Each drive wheel of an indoor robot hangs on a swing arm. This part is the fixed axle that the arm swings on, by 3.5 degrees each way.

Distances run outward from the outer face of a 5 mm upright steel chassis plate.

- The plate has a 24.4 mm hole on the axis.
- A 20 mm square steel post stands beside the axis, its near face 20 mm away, from 40 to 60 mm out. Plate and post belong to a welded mild steel chassis.
- The arm turns on two bronze bushes, 24.97 mm bore once pressed in. Over their flanges they measure 58 mm, starting 60 mm out.
- A 13 x 37 x 3 washer under an M12 x 25 screw keeps the arm on. The arm must swing freely when the screw is tight.
- Load: 400 N across the bushes, and up to 80 N m of bending 60 mm out.
- Needed: 240 a year.

It has to weld to the chassis and still give a true running surface, so I turn it in one piece from mild steel.

A 24 mm pilot, 5 mm long, drops into the plate's hole and centres it for welding. The body is 40 mm across and 60 long. At that diameter its flank just touches the post 20 mm from the axis, so it can be welded there too, close to the load.

The journal is 24.90 mm, which leaves 0.07 mm of play in the pressed bushes. It is 58.2 mm long against 58 over the flanges, so the washer clamps on the journal's end and the arm keeps 0.2 mm of float.

At the journal's root, 80 N m over π x 24.9³/32 = 1516 mm³ is 53 MPa, well under the steel's 235. The M12 thread is 25 mm deep and its drilling ends about 28 mm short of that root, so the section there is solid.

The part in build123d (millimetres):

```python
"""Pivot boss. A stub axle, welded into the upright chassis plate and to a post. The swing arm's bushes run on its journal."""

from build123d import *

PLATE_T = 5
SPINE_X = 121
REAR_WING_X = 186
PIVOT_D = 25
PIVOT_TUBE_L = 56
PIVOT_BOSS_D = 40
PIVOT_PILOT = 24
PIVOT_PLAY = 0.1  # off the journal; 0.07 is left when the bushes are pressed into their tube, which is bored after welding
END_FLOAT = 0.2
METRIC = {2.5: (0.45, 2.05, 2.9, 4.5, 2), 3: (0.5, 2.5, 3.4, 5.5, 2.5), 4: (0.7, 3.3, 4.5, 7, 3), 5: (0.8, 4.2, 5.5, 8.5, 4),
          6: (1, 5, 6.6, 10, 5), 8: (1.25, 6.8, 9, 13, 6), 12: (1.75, 10.2, 13.5, 18, 10)}
CUT = Mode.SUBTRACT


def polygon(points, plane=Plane.XY):
    return plane * Face(Wire.make_polygon(points))


def section(points, lead_in=0.0):
    """Half section of a round piece from (radius, height) corners, with its outside square corners chamfered."""
    corners = [Vector(*p) for p in points]
    turn = sum(a.cross(b).Z for a, b in zip(corners, corners[1:] + corners[:1]))
    broken = []
    for before, corner, after in zip(corners[-1:] + corners, corners, corners[1:] + corners[:1]):
        a, b = before - corner, after - corner
        if lead_in and corner.X > 0 and abs(a.dot(b)) < 1e-6 and b.cross(a).Z * turn > 0 and min(a.length, b.length) > 2.4 * lead_in:
            broken += [corner + a.normalized() * lead_in, corner + b.normalized() * lead_in]
        else:
            broken.append(corner)
    return polygon(broken, Plane.XZ)


def hole_tool(points):
    return Solid.revolve(section([(0, points[0][1]), *points, (0, points[-1][1])]), 360, Axis.Z)


def tapped(m, depth, above=0.0):
    """A blind thread, drilled three pitches deeper."""
    pitch, core = METRIC[m][:2]
    return hole_tool([(m / 2, above), (m / 2, -depth), (core / 2, -depth), (core / 2, -depth - 3 * pitch)])


def holes(tool, places):
    add([place * tool for place in places], mode=CUT)


BUSH_FLANGE_T = 1
JOURNAL_L = PIVOT_TUBE_L + 2 * BUSH_FLANGE_T + END_FLOAT

body, pilot, journal = REAR_WING_X - SPINE_X - PLATE_T, PIVOT_PILOT / 2, (PIVOT_D - PIVOT_PLAY) / 2
with BuildPart() as p:
    revolve(section([(0, -PLATE_T), (pilot, -PLATE_T), (pilot, 0), (PIVOT_BOSS_D / 2, 0), (PIVOT_BOSS_D / 2, body), (journal, body),
                     (journal, body + JOURNAL_L), (0, body + JOURNAL_L)], 0.5), Axis.Z)
    holes(tapped(12, 25), [Pos(0, 0, body + JOURNAL_L)])

result = p.part
```
